Steel rollers carry a sliding C-shaped arm of extruded aluminium and run in a groove in each of its flanks. The groove's outer wall is too soft for them and needs a running surface. Datum: the centre of the C.

- Groove wall: radius 933 mm, concave, over 180° between two end plates.
- Seat on that wall: 20.8 mm wide. One edge is a slot 2.6 mm high and 2.4 mm deep; the other is a rim 1.5 mm high.
- It must go in from an end of the C and be replaceable.
- Rollers: 40 mm diameter, touching over 16 mm of width, up to 4.8 kN each, moving at 15°/s.
- Disinfectant may run into the groove.
- 240 a year.

Contact pressure decides the material. A 40 mm steel roller with 4.8 kN over 16 mm presses with about 720 MPa on steel, well below what full-hard 301 bears in line contact. The same alloy resists disinfectant, so it needs no coating that rollers would wear off.

The section is a plain strip, 2.5 × 20.6 mm, bought hard and rolled the easy way to an inner radius of 930.5 mm. It is about 2,930 mm long. It has 0.1 mm of play in the slot's height and at each edge, enough to slide round the whole arc from one end.

Slot and rim hold it sideways and the rollers press it against the wall, so it has no holes or glue to disturb the track. Each end stops 0.08 mm short of its end plate, which keeps the strip from creeping.

The model, in CadQuery:

```python
"""C back race."""

import cadquery as cq

C_R, C_TIPS = 865, (106, 286)
GROOVE_TOP = 68
RACE_T = 2.5
RACE_W = 20.637
RACE_SHORT = 0.005

tips = C_TIPS[0] + RACE_SHORT, C_TIPS[1] - RACE_SHORT

result = (
    cq.Workplane("XZ")
    .center(C_R + GROOVE_TOP - RACE_T / 2, 0)
    .rect(RACE_T, RACE_W)
    .center(-(C_R + GROOVE_TOP - RACE_T / 2), 0)
    .revolve(tips[1] - tips[0], (0, 0, 0), (0, 1, 0))
    .rotate((0, 0, 0), (0, 0, 1), tips[0])
)
```
